- Task: keeps 600 x 400 mm baking trays from drifting right as they are pushed from back to front over an 860 mm deep table, and out over its front edge.
- Datum: x from the centred tray's right edge, y from the table's front edge, heights above the table.
- The tray should have 5 mm of play here. Its floor is at height 24, and its rim is a turned-down band from 40 to 46.
- Table threads M5: (29, 135), and x -15 at y 230, 520 and 810.
- A shelf for the egg pan begins at x 14, height 26. The pan's rim reaches over to x 0, at height 54.
- A brush passes over at height 82.
- A skewed tray can push sideways with up to 110 N.
- Egg runs down it, and it is wiped every shift.
- One per machine, 60 a year.

Only 9 mm lies between the guiding face and the pan's shelf, so the fence must be thin and take its feet where there is room. I cut it from 4 mm stainless 304 and fold it. The wall is 795 mm long, with its face at x 5.

It is 45 mm high. That reaches 5 mm up the rim's band, so the tray touches with its rim and not its sloping wall. The pan's rim clears the fence by 9 mm, and the brush passes well above.

A long foot, 640 mm, turns in under the tray, where there are 24 mm of height. It has three screws. A 44 mm foot near the front turns outward to the fourth thread. The two feet share no length of the lower edge, so both unfold into one blank. The inside bend radius is 6 mm.

110 N at the top puts about 4.5 N m into the wall. Spread over 100 mm of length that is 17 MPa. The front end is worse off, as it stands 58 mm ahead of its foot. There 110 N bends the 35 mm high strip of wall with 6.4 N m, which is about 70 MPa. 304 yields at about 205 MPa, so it holds.

The part in CadQuery (millimetres):

```python
"""Side fence. x = 0 is the guiding face (x 5 in the brief), y = 0 the fence's front end (y 55 in the brief), z = 0 the table."""

import cadquery as cq

CLEAR = {3: 3.4, 4: 4.5, 5: 5.5, 6: 6.6, 8: 9.0}
BEND_R = {1.5: 1.5, 2: 2, 3: 4, 4: 6, 6: 12}  # inside radius by sheet thickness
SIDE_H = 45  # reaches 5 up the tray's rim
FENCE_L = 795
FENCE_T = 4
FENCE_TAB, FENCE_FOOT, FENCE_SCREW, FENCE_TAB_Y = 44, 34, 24, 80
FENCE_SOLE_Y, FENCE_SOLE_L, FENCE_SOLE_SCREW_Y = 145, 640, (175, 465, 755)  # the long foot under the tray


def grid(xs, ys):
    return [(x, y) for x in xs for y in ys]


FENCE_HOLES = [(FENCE_SCREW, FENCE_TAB_Y)] + grid([FENCE_T - FENCE_SCREW], FENCE_SOLE_SCREW_Y)
LEFT = (-1, 0, 0)
BACK = (0, 1, 0)


def angle_section(plane, foot, leg, t):
    """Sheet with one square bend: the foot runs along the plane's x, the leg along its y."""
    bend = BEND_R[t] + t
    return (
        cq.Workplane(plane)
        .moveTo(foot, 0)
        .lineTo(foot, t)
        .lineTo(bend, t)
        .tangentArcPoint((t, bend), relative=False)
        .lineTo(t, leg)
        .lineTo(0, leg)
        .lineTo(0, bend)
        .tangentArcPoint((bend, 0), relative=False)
        .close()
    )


rise = BEND_R[FENCE_T] + FENCE_T
wall = (
    cq.Workplane("XY", origin=(0, 0, rise))
    .box(FENCE_T, FENCE_L, SIDE_H - rise, centered=False)
    .edges("|X")
    .fillet(3)
)

tab_plane = cq.Plane.named("XZ", origin=(0, FENCE_TAB_Y, 0))
tab = angle_section(tab_plane, FENCE_FOOT, SIDE_H / 2, FENCE_T).extrude(FENCE_TAB / 2, both=True)

sole_plane = cq.Plane(origin=(FENCE_T, FENCE_SOLE_Y, 0), xDir=LEFT, normal=BACK)
sole = angle_section(sole_plane, FENCE_FOOT, SIDE_H / 2, FENCE_T).extrude(FENCE_SOLE_L)

holes = cq.Workplane("XY").pushPoints(FENCE_HOLES).circle(CLEAR[5] / 2).extrude(FENCE_T)

result = wall.union(tab).union(sole).cut(holes)
```
